The lower rear cover of a floor sweeping robot reaches well below the chassis deck. This part steadies the cover's lower edge.

- It hangs from the underside of a 5 mm mild steel deck, which belongs to a weldment that is painted. The deck ends 15.5 mm ahead of the cover's inner face, measured, as below, where the studs stand.
- The cover has two ball studs, 150 mm each side of the middle and 119 mm below the deck's underside. They snap into bought rubber grommets, made for an 11 mm hole in 3 mm sheet.
- The rear face of that sheet lies 20 mm ahead of the cover's inner face.
- A 200 N push on the cover may land on one stud.
- Room: 225 mm to each side, 147 mm down, and forward to the tyres, 92 mm ahead of the cover.
- Indoor dust and damp; 400 a year.

Two grommets in one plane, under a steel deck, call for a flat plate. I cut it by laser from 3 mm S235, which suits the grommets and welds to the deck. No bends are needed.

The plate is 400 mm wide at the deck and 350 mm at the bottom, 136 mm below, which leaves 17 mm of material under the centres of the 11 mm holes. Two 40 mm tabs stand 4 mm up into slots in the deck and place it for welding.

Two windows of 110 x 70 mm take out about 0.35 kg. Outside each of them a strip is left, about 69 mm wide near its top, directly above a stud. If that strip alone takes 200 N, with a lever of about 80 mm, the stress is 16 N m / 104 mm3, or about 155 MPa, below the 235 MPa yield.

The moment is greatest at the deck: 200 N x 119 mm, or 23.8 N m. Welded at one 40 mm tab alone, the plate would see 23.8 N m / 60 mm3, or about 400 MPa. So its top edge must also be welded to the deck's underside, on both faces, for 100 mm centred over each stud. That gives 23.8 N m / 150 mm3, or about 159 MPa.

CAD program (FreeCAD, mm):

```python
"""Apron. x runs rearward from the robot's nose, y across from the middle, and z up from the floor.

The cover's inner face at the studs is at x = 780.5, and the deck's underside at z = 231.
"""

import FreeCAD as App
import Part
from FreeCAD import Vector

X = Vector(1, 0, 0)
SIDES = (-1, 1)  # left, right
TAIL = 783


def both(points):
    """Half an outline with its mirror image about the second axis."""
    return [*points, *((-y, z) for y, z in points[::-1])]


def along_x(solid):
    return [e for e in solid.Edges if e.BoundBox.XLength > 1]


def oblong(w, h, r, at, a, b):
    """A block with round corners, w by h about (y, z), from x = a to b."""
    block = Part.makeBox(b - a, w, h, Vector(a, at[0] - w / 2, at[1] - h / 2))
    return block.makeFillet(r, along_x(block))


GRIP = 2.5  # what is left of the cover's wall under a stud
APRON_STUD = (150, 112)
DECK_LOW = 231
TAB = 4
APRON_TAB = (100, 140)

APRON_STUD_L, STUD_HOLE = 20, 11
APRON_X = TAIL - GRIP - APRON_STUD_L - 3


def hanging_tab(a, b):
    return Part.makeBox(3, abs(b - a), TAB + 1, Vector(APRON_X, min(a, b), DECK_LOW - 1))


corners = [Vector(APRON_X, y, z) for y, z in both([(200, DECK_LOW), (175, 95)])]
plate = Part.Face(Part.makePolygon(corners + corners[:1])).extrude(X * 3)
plate = plate.makeFillet(12, [e for e in along_x(plate) if e.CenterOfMass.z < 96])

apron = plate.multiFuse([hanging_tab(*(s * y for y in APRON_TAB)) for s in SIDES]).removeSplitter()

stud_holes = [
    Part.makeCylinder(STUD_HOLE / 2, 5, Vector(APRON_X - 1, s * APRON_STUD[0], APRON_STUD[1]), X)
    for s in SIDES
]
windows = [oblong(110, 70, 15, (s * 70, 165), APRON_X - 1, APRON_X + 4) for s in SIDES]
for tool in stud_holes + windows:
    apron = apron.cut(tool)

result = apron
Part.show(result)
```
